Where a 10.5 mm cable leaves a connector's handle it hangs downward and gets pulled at an angle, with up to 100 N; a clamp further in takes the straight pull. This part must keep the cable from kinking at the exit and keep rain out of the handle. From the handle's end, on the cable's axis: the end wall is 3 mm thick with a 16 mm hole, and its face falls back 0.1 mm per millimetre of radius. Inside is a space 21 mm across, free to 16 mm from the handle's end. The handle's cover, fitted last from above, carries the upper half of this end wall and its hole, down to the axis, and has an inner end face tilted 30° from square, crossing the axis 4.2 mm inside and lying further in at the top. The cable is threaded through before assembly. 30,000 a year are wanted.

The boot has to bend with the cable, seal on it and stay in the handle, so I make it from TPU in one piece.

Outside the handle it runs 48 mm, 22.6 mm across tapering to 21.6. A wall of 5 to 6 mm all round would be stiff, so two slots, 2 mm wide, cut the underside to within about 1 mm of the bore. That is the side that shortens when the cable droops.

The neck is 16.6 mm in the 16 mm hole. Inside it the bore is 10.2 mm for 10.5 mm, a seal on the jacket 10.5 mm long. From there the bore opens through a short cone to 11.7 mm at the tail, so the cable threads in freely and meets friction only at the end.

A 20.2 mm flange sits behind the end wall. Its upper part is cut to the cover's 30° slope, so once the cover is on, the boot can neither turn nor pull out. The mould splits along the axis, over a core pin.

The model, in build123d:

```python
"""Tail boot. z runs along the cable, out of the handle, whose end is at z = 126; y is up."""

from build123d import *

CABLE_D = 10.5
WALL = 3
GRIP_Z, GRIP_ANGLE, GRIP_L, TAIL_L = -97, 30, 126, 48
TAIL_D, TAIL_START, TAIL_KEY_Z, TAIL_SLOPE = 16, 113.5, -202.5, 0.1
GRIP = Pos(0, 0, GRIP_Z) * Rot(-GRIP_ANGLE, 0, 0) * Rot(0, 180, 0)  # z runs down the grip
GRIP_SIDE = Plane(origin=(0, 0, 0), x_dir=(0, 0, 1), z_dir=(-1, 0, 0))


def boot_bore(start, land, end, squeeze):
    """Clear of the cable where this goes in; a cone leads it into a short sealing land."""
    r = CABLE_D / 2
    with BuildPart() as p:
        with BuildSketch(Plane.XZ):
            Polygon((0, start), (r - squeeze, start), (r - squeeze, land), (r + 0.1, land + 2),
                    (r + 0.1 + (end - land) / 100, end), (0, end), align=None)
        revolve()
    return p.part


neck, flange, lip, end = TAIL_D / 2 + 0.3, TAIL_D / 2 + 2.1, GRIP_L - WALL, GRIP_L + TAIL_L
with BuildPart() as p:
    with BuildSketch(Plane.XZ):  # a flange, which the cover's slanted end wall keys
        Polygon((0, TAIL_START), (flange, TAIL_START), (flange, lip - flange * TAIL_SLOPE), (0, lip), align=None)
    revolve()
    split(bisect_by=Plane(GRIP.inverse() * Pos(0, 0, TAIL_KEY_Z + 0.1)))
    with BuildSketch(Plane.XZ) as s:
        Polygon((0, TAIL_START), (neck, TAIL_START), *[(r, GRIP_L - r * TAIL_SLOPE) for r in (neck, 11.3)], (10.8, end), (0, end), align=None)
        fillet(s.vertices().group_by(Axis.Y)[-1].sort_by(Axis.X)[-1], 3)
    revolve()
    add(boot_bore(TAIL_START, lip + 1, end, 0.15), mode=Mode.SUBTRACT)
    with BuildSketch(GRIP_SIDE):
        with Locations((GRIP_L + 14, -11.7), (GRIP_L + 28, -11.7)):
            SlotOverall(10, 2, rotation=90)
    extrude(amount=12, both=True, mode=Mode.SUBTRACT)

result = p.part
```
